- Turns the upright ball screw of a robot's lift, one turn for two of the motor.
- The motor's pulley has 22 teeth of 5GT profile and a flange on both sides. The belt is 12 mm wide.
- Datum: lower face of a spacer ring, 20 mm outside, on the screw's 15 mm journal; z up.
- The belt runs from z = -13 to -1.
- Key in the journal: 5 x 5 x 10 mm with round ends, centred on z = -7.
- The M15 thread for a clamping nut begins at z = -14.5 and runs down.
- The pulley is fitted from below through a 78 mm hole. Above it, 3 mm are free beside the spacer.
- Peak screw force 4 kN at 10 mm lead; up to 2,490 rpm.
- Clean, dry air; 40 a year.

Half the motor's speed means 44 teeth, which gives a tip diameter of 68.9 mm. The flange is 74 mm across and still passes the 78 mm hole.

On an upright shaft the belt tends to sink, so the one flange is below. The motor's pulley guides the belt's upper edge, and this pulley needs no second flange. The teeth are 14 mm wide for a 12 mm belt.

A ball screw is about 90% efficient, so peak torque is 4,000 N x 10 mm / (2π x 0.9) = 7.1 N m. At the journal's surface that is 940 N. The key's straight part bears on about 2 x 5 mm, or 94 MPa, which aluminium 6061-T6 takes. The nut also clamps the pulley against the spacer, and that friction helps.

The pulley is 16.5 mm high, so the nut meets it 2 mm below the start of the thread and can tighten fully. It is turned from a slug; the round-bottomed grooves are milled and the keyway is broached.

CAD program (FreeCAD, mm):

```python
"""Screw pulley. Here z = 0 is the flange's lower face, 16.5 mm below the brief's datum; z is up in both."""

import math
import FreeCAD as App
import Part
from FreeCAD import Vector

EDGE = 0.3
JOURNAL_D = 15
LIFT_TEETH = (44, 22)
TOOTH_PITCH = 5
PITCH_LINE = 0.57
GROOVE_W = 3.3
GROOVE_DEPTH = 2.2
PULLEY_FLANGE_T, PULLEY_FLANGE_RISE = 2.5, 2.5
WIDE_TEETH = 14


def half_section(points, lead_in):
    """The outline (radius, height), listed anticlockwise, on the XZ plane, with its outside corners chamfered."""
    points = [Vector(r, 0, z) for r, z in points]
    corners = []
    for a, b, c in zip([points[-1], *points], points, [*points[1:], points[0]]):
        into, out = (b - a).normalize(), (c - b).normalize()
        if into.cross(out).y < -0.99:
            corners += [b - into * lead_in, b + out * lead_in]
        else:
            corners.append(b)
    return Part.Face(Part.makePolygon([*corners, corners[0]]))


def turned(points, lead_in):
    return half_section(points, lead_in).revolve(Vector(0, 0, 0), Vector(0, 0, 1), 360)


def tip_radius(teeth):
    return round(teeth * TOOTH_PITCH / (2 * math.pi) - PITCH_LINE, 2)


def flange_radius(teeth):
    return round(tip_radius(teeth) + PULLEY_FLANGE_RISE)


def cut_teeth(part, teeth, z, width):
    r = GROOVE_W / 2
    x0 = tip_radius(teeth) - GROOVE_DEPTH + r
    x1 = x0 + 1.5
    outline = Part.Wire([
        Part.LineSegment(Vector(x0, -r, z), Vector(x1, -r, z)).toShape(),
        Part.Arc(Vector(x1, -r, z), Vector(x1 + r, 0, z), Vector(x1, r, z)).toShape(),
        Part.LineSegment(Vector(x1, r, z), Vector(x0, r, z)).toShape(),
        Part.Arc(Vector(x0, r, z), Vector(x0 - r, 0, z), Vector(x0, -r, z)).toShape(),
    ])
    groove = Part.Face(outline).extrude(Vector(0, 0, width))
    grooves = [groove.rotated(Vector(0, 0, 0), Vector(0, 0, 1), i * 360 / teeth) for i in range(teeth)]
    return part.cut(grooves)


def toothed_rim(teeth, width, z=0):
    """The outside of a pulley's half section from z up: flange and teeth."""
    low, high = z + PULLEY_FLANGE_T, z + PULLEY_FLANGE_T + width
    return [(flange_radius(teeth), z), (flange_radius(teeth), low), (tip_radius(teeth), low), (tip_radius(teeth), high)]


def cut_keyway(part, bore, width, depth, z0, z1):
    """DIN 6885 keyway of a hub, toward +x."""
    return part.cut(Part.makeBox(bore / 2 + depth, width, z1 - z0, Vector(0, -width / 2, z0)))


WIDE_TOP = PULLEY_FLANGE_T + WIDE_TEETH
KEYWAYS = {14: (5, 2.3), 15: (5, 2.3), 19: (6, 2.8)}  # DIN 6885: shaft, then key width and depth in the hub
SCREW_PULLEY = [(JOURNAL_D / 2, 0), *toothed_rim(LIFT_TEETH[0], WIDE_TEETH), (JOURNAL_D / 2, WIDE_TOP)]


def make_screw_pulley():
    part = turned(SCREW_PULLEY, EDGE)
    part = cut_teeth(part, LIFT_TEETH[0], PULLEY_FLANGE_T, WIDE_TEETH)
    part = cut_keyway(part, JOURNAL_D, *KEYWAYS[JOURNAL_D], 0, WIDE_TOP)
    return part.removeSplitter()


result = make_screw_pulley()
Part.show(result)
```
